A thumb slider keeps a grafting pruner shut in the pocket. It rides on a rail on the fixed handle. Datum: x from the pivot along the rail, y up from the rail's top.

- The rail runs from x = 37.5 to 57.7. Its head is 12.5 mm wide and 1.6 mm deep, above an 11.3 mm neck. The neck has notches 0.3 mm deep with 15 degree flanks at x = 49 and 55. A pocket 8.4 mm wide is open in the top from x = 48 to 56.
- The other handle carries a hook with an 11 mm wide toe pointing away from the pivot. Shut, the toe fills y = 2.2 to 3.7, and the hook's shank above it reaches x = 43.5. Two degrees open, its top is at 5.3 and its tip at x = 45.9; there it must be held.
- Shut, the other handle lies 7.3 mm above the rail. The fixed handle's own face lies at least 4.2 mm below the rail's top.

It locks by moving 6 mm towards the pivot. The toe lifts with about 20 N; thumbs push up to 60 N. If left forward, closing handles must push it back. 50,000 a year, outdoors.

The slider has to snap on, spring over a detent and slide dry, which suits acetal. It is injection moulded, with two slides coring it from its ends.

Cheeks 1.6 mm thick flex over the rail, and their lips hook 0.5 mm under its head. On each lip a nub drops 0.3 mm into a notch at either end of the travel and lies there unstrained, so it doesn't creep. A 2 mm tongue in the 8 mm long pocket gives the 6 mm of travel and takes the thumb's push at the ends.

The lock itself is a bar with its underside at y = 5.3. Forward, its nose stands at x = 43.7 and covers 2.2 mm of the toe. That overlap is modest and needs testing. The nose has a 45 degree ramp on top, so a closing toe pushes the slider back.

Outside it is 16.2 x 10.2 mm and 16 mm wide, and its top at 6.8 mm clears the other handle. Seven grooves on each side give the thumb grip.

CAD program (FreeCAD, mm):

```python
"""Lock slider. x = 0 is its middle, 52 mm from the pivot when unlocked and 46 mm when locked; y is up from the rail's top, z across the rail."""

import FreeCAD as App
import Part
from FreeCAD import Vector
from math import radians, tan

DRAFT = 1
RAIL_HEAD = 1.6
RAIL_HALF = 6.25
BARB = 0.6
SLIDER_Y = 1.7
SLIDER_L = 16.2
SLIDER_H = 10.2
GROOVES, GROOVE_PITCH, GROOVE_W, GROOVE_DEPTH = (5.4, 7.8, 8.6, 8.6, 8.6, 7.8, 5.4), 1.85, 1.5, 0.7
SLIDER_HALF, CHEEK, LEDGE, LIP_PLAY = 8, 1.6, 5, 0.1
DETENT = 0.3
DETENT_ANGLE = 15
ROOF_Y, STOP_X, STOP_W, POST_W, TONGUE_H, TONGUE_W = 4.4, 3, 2, 3.5, 1.2, 7
BAR_X = -2.3
BAR_Y = 5.3
BAR_NOSE = 0.4
BAR_RAMP = 1.4

ORIGIN, Y_AXIS, Z_AXIS = Vector(0, 0, 0), Vector(0, 1, 0), Vector(0, 0, 1)


def tapered_slot(length, width, height, taper):
    """A round-ended block along x, standing on z = 0 and narrowing upwards by the taper angle."""
    c, r1 = (length - width) / 2, width / 2
    r2 = r1 - height * tan(radians(taper))
    profile = [Vector(-c, -r1, 0), Vector(-c, r1, 0), Vector(-c, r2, height), Vector(-c, -r2, height)]
    middle = Part.Face(Part.makePolygon(profile + profile[:1])).extrude(Vector(2 * c, 0, 0))
    end = Part.makeCone(r1, r2, height, ORIGIN, Z_AXIS, 180)
    right = end.rotated(ORIGIN, Z_AXIS, -90).translated(Vector(c, 0, 0))
    left = end.rotated(ORIGIN, Z_AXIS, 90).translated(Vector(-c, 0, 0))
    return middle.multiFuse([right, left]).removeSplitter()


def slider_section(x, lip):
    """Between the cheeks: room for the catch, and for the rail's head between ledges and lips."""
    cheek, foot, under = SLIDER_HALF - CHEEK, SLIDER_Y - SLIDER_H / 2, -RAIL_HEAD - 0.1
    side = [(ROOF_Y, cheek), (1.3, cheek), (0.9, LEDGE), (0.1, LEDGE), (0.1, cheek), (under, cheek),
            (under, lip), (under - 0.5, lip), (foot, cheek - 0.1), (foot - 1, cheek - 0.1)]
    points = [Vector(x, y, z) for y, z in side] + [Vector(x, y, -z) for y, z in side[::-1]]
    return Part.makePolygon(points + points[:1])


def slider_room(way):
    """The hollow ahead of the post (-1) or behind it (1); the lips rise to the detent's nubs where the two meet."""
    neck, flank = RAIL_HALF - BARB, (DETENT + LIP_PLAY) / tan(radians(DETENT_ANGLE))
    sections = [slider_section(STOP_X + way * x, neck + z)
                for x, z in ((0, -DETENT), (flank, LIP_PLAY), (3 * SLIDER_L, LIP_PLAY))]
    room = Part.makeLoft(sections, True, True)
    if way < 0:  # the bar passes over the catch's toe; if it is left forward, the closing toe meets its ramp and pushes it back
        post, roof, top, out = STOP_X - POST_W / 2 - BAR_X, ROOF_Y - BAR_Y, BAR_NOSE + BAR_RAMP, -2 * SLIDER_L
        outline = [(post, roof), (post, 0), (0, 0), (0, BAR_NOSE), (BAR_RAMP, top), (out, top), (out, roof)]
        cheek = SLIDER_HALF - CHEEK
        points = [Vector(BAR_X + x, BAR_Y + y, -cheek) for x, y in outline]
        bar = Part.Face(Part.makePolygon(points + points[:1])).extrude(Vector(0, 0, 2 * cheek))
        room = room.fuse(bar).removeSplitter()
    # A post hangs from the roof, clear of the cheeks; its tongue runs in the rail's pocket and stops the slider both ways
    post = Part.makeBox(POST_W, ROOF_Y - 0.3, TONGUE_W,
                        Vector(STOP_X - POST_W / 2, 0.3, -TONGUE_W / 2))
    tongue = Part.makeBox(STOP_W, ROOF_Y + TONGUE_H, TONGUE_W,
                          Vector(STOP_X - STOP_W / 2, -TONGUE_H, -TONGUE_W / 2))
    return room.cut(post).cut(tongue).removeSplitter()


def make_lock_slider():
    # Raised both ways from the parting, with draft and rounded rims
    half = tapered_slot(SLIDER_L, SLIDER_H, SLIDER_HALF, DRAFT).translated(Vector(0, SLIDER_Y, 0))
    rim = max(half.Faces, key=lambda face: face.CenterOfMass.z).Edges
    half = half.makeFillet(0.7, rim)
    slider = half.fuse(half.mirror(ORIGIN, Z_AXIS)).removeSplitter()
    slider = slider.cut(slider_room(-1)).cut(slider_room(1)).removeSplitter()
    for k, length in enumerate(GROOVES):
        x = (k - len(GROOVES) // 2) * GROOVE_PITCH
        groove = tapered_slot(length, GROOVE_W, GROOVE_DEPTH, 40).rotated(ORIGIN, Z_AXIS, 90)
        groove = groove.translated(Vector(x, SLIDER_Y, -SLIDER_HALF))
        slider = slider.cut(groove).cut(groove.rotated(Vector(x, 0, 0), Y_AXIS, 180))
    return slider


result = make_lock_slider()
Part.show(result)
```
